In a worm reducer, packs of thin leaves between the housing and two bearing carriers set the output shaft's end play and centre its wheel on the worm. A pack must build up from 0.05 to 1 mm in steps of 0.05 mm, and is 0.5 mm on average; this is its thickest leaf. Round the common axis, the housing's 180 mm bore opens to 182 mm at its mouth, the carrier's flange is 225 mm across, and six M8 screws pass on a 200 mm circle. The flange has two opposite pry slots, each a 26 mm circle cut 8 mm into the rim, the first 15° from a screw. The leaf carries screw clamping, which up to 1,700 N of shaft thrust eases, and doesn't have to seal. Two go in each unit, 800 a year.

Thickness is the only size that works here; the outline just has to stay out of the way. So the leaf is laser cut from rolled steel sheet, which brings its thickness with it and needs no die.

This leaf is 0.3 mm. With others of 0.15 and 0.05 mm it makes the average pack of 0.5 mm from one of each, and a fitter reaches any step by adding or leaving out leaves.

The inside is 183 mm, clear of the bore's 182 mm mouth, so no edge gets caught in the lead-in. The outside is 224 mm, half a millimetre under the flange all round. Six 9 mm holes pass the screws and leave 4 mm of metal on the inner side. Two notches follow the pry slots. Without them the bar would bear on the leaf instead of the housing and could bend it.

CAD program (CadQuery, mm):

```python
"""Carrier shim."""

import cadquery as cq

CARRIER_BORE = 180
PRY_D = 26
PRY_IN = 8
CARRIER_PRY_TURN = -15
THICK_LEAF = 0.3  # of a mean shim pack; the fitter picks leaves for 0.05 to 1
SCREWS = 6
CLEAR_D = 9
CARRIER_D = 225
CARRIER_PCD = 200
CARRIER_FLANGE = (CARRIER_D, CARRIER_BORE, CARRIER_PCD, CARRIER_PRY_TURN)
SHIM_UNDER, SHIM_OVER = 1, 3  # on the diameter: under the flange's rim, over the housing's bore


def pry_places(rim, turn):
    return cq.Workplane("XY").polarArray(rim / 2 - PRY_IN + PRY_D / 2, turn, 360, 2)


def shim(thickness, rim, bore, circle, pry_turn):
    """One leaf, cut away where the pry bars bear."""
    leaf = (
        cq.Workplane("XY")
        .circle((rim - SHIM_UNDER) / 2)
        .circle((bore + SHIM_OVER) / 2)
        .polarArray(circle / 2, 0, 360, SCREWS)
        .circle(CLEAR_D / 2)
        .extrude(thickness)
    )
    return leaf.cut(pry_places(rim, pry_turn).circle(PRY_D / 2).extrude(thickness))


thickness = THICK_LEAF

result = shim(thickness, *CARRIER_FLANGE)
```
